This upright plate ties a lifting point in a cart's deck to the side of its girder. Datum: the girder's outer face and the deck's underside.
- Lifting boss: 70 diameter, centred 130 out, reaching 53 down, with a 6 mm bevel on its lower edge. It is already welded to the deck when this plate is set over it.
- Skirt's inner face 258 out, its lower edge 188 down.
- Girder's bottom flange: top face 488 down, standing 25 out.
- Long weld seams run along the girder's corners, and along the corner between skirt and deck.
- Lifting load 27.7 kN up, 18 kN toward the girder and 21 kN along it, acting 30 above the datum.
- It must also take a lashing hook up to 25 thick, reached from under the skirt.
- 480 a year.

Lifting load has to reach the girder over as long a seam as possible, so the plate fills the whole corner, from deck to bottom flange and out to the skirt. About the middle of its 465 mm seam the moment is 27.7 x 0.130 + 18 x 0.278 = 8.6 kN m. In 12 mm S235 that is 20 MPa. The 21 kN along the girder pulls square to this plate, and goes into the deck by the boss's own weld.

The notch is 72 mm wide, 1 mm clear of the boss on each side, so the plate drops over it and can still be welded. The sloping edge saves steel where little load runs. The lashing hole is 30 mm, 243 mm below the deck, which puts it 55 mm under the skirt's edge, with over 30 mm of steel to the slope. Corners are cut off to pass the long seams. It is laser-cut; the slope and the hole are ground 0.5 mm, for the hand and the paint. To a tight strap that is still a sharp edge: a lashing holds by its hook, and its strap must be kept off the plate.

CAD program (CadQuery, mm):

```python
"""Lifting gusset, drawn flat: x runs out from the cart's middle, and y up from the foot of its wheels.
The brief's datum, the girder's outer face and the deck's underside, lies at x = 830, y = 603."""

import cadquery as cq

TREAD_D, FLANGE_D = 350, 400
GIRDER_Y = 730  # wheel centres: 1410 over the flanges, for the 1435 standard gauge and a 51 mm rail head
RAIL_Z = (FLANGE_D - TREAD_D) / 2
DECK_W = 2200
DECK_Z = RAIL_Z + 590
PLATE = 12  # deck, skirts, webs and gussets
EDGE_BREAK = 0.5  # ground on the free edges of plates too large or too thin to tumble, for the hand and the paint
SKIRT_H = 200
UNDER_Z, SKIRT_Z = DECK_Z - PLATE, DECK_Z - SKIRT_H
INNER_Y = DECK_W / 2 - PLATE
GIRDER_W, GIRDER_Z = 200, RAIL_Z + 90
SOLE_W = 250
WEB_Y = GIRDER_Y + GIRDER_W / 2
LASHING_HOLE, LASHING_HOLE_AT = 30, (985, 360)  # for tying the cart down on a lorry; it is craned by the lifting points in its deck
SNIPE, TOE_SNIPE = 15, 8  # corners cut off to clear the long welds
LIFT_Y = 960
LIFT_BOSS_D = 70
LIFT_BOSS_L = 65
LIFT_BOSS_BEVEL = 6
LIFT_NOTCH_PLAY = 2

flank, floor = (LIFT_BOSS_D + LIFT_NOTCH_PLAY) / 2, DECK_Z - LIFT_BOSS_L
half = [(flank + TOE_SNIPE, UNDER_Z), (flank, UNDER_Z - TOE_SNIPE), (flank, floor)]
notch = [(LIFT_Y + side * x, y) for side in (1, -1) for x, y in half[::side]]  # straddles the lifting boss
notch_corners = cq.selectors.BoxSelector(
    (LIFT_Y - flank - 1, floor - 1, -1), (LIFT_Y + flank + 1, floor + 1, PLATE + 1)
)
free_edges = cq.selectors.BoxSelector(
    (WEB_Y + 1, GIRDER_Z + TOE_SNIPE, -1), (INNER_Y, SKIRT_Z, PLATE + 1)
)

gusset = (
    cq.Workplane("XY")
    .polyline([
        (WEB_Y, GIRDER_Z + TOE_SNIPE),
        (WEB_Y + TOE_SNIPE, GIRDER_Z),
        (GIRDER_Y + SOLE_W / 2, GIRDER_Z),
        (INNER_Y, SKIRT_Z),
        (INNER_Y, UNDER_Z - SNIPE),
        (INNER_Y - SNIPE, UNDER_Z),
        *notch,
        (WEB_Y + SNIPE, UNDER_Z),
        (WEB_Y, UNDER_Z - SNIPE),
    ])
    .close()
    .pushPoints([LASHING_HOLE_AT])
    .circle(LASHING_HOLE / 2)
    .extrude(PLATE)
    .edges("|Z")
    .edges(notch_corners)
    .fillet(LIFT_BOSS_BEVEL)
    .faces("|Z")
    .edges(free_edges)
    .chamfer(EDGE_BREAK)  # its slope and its hole
)

result = gusset
```
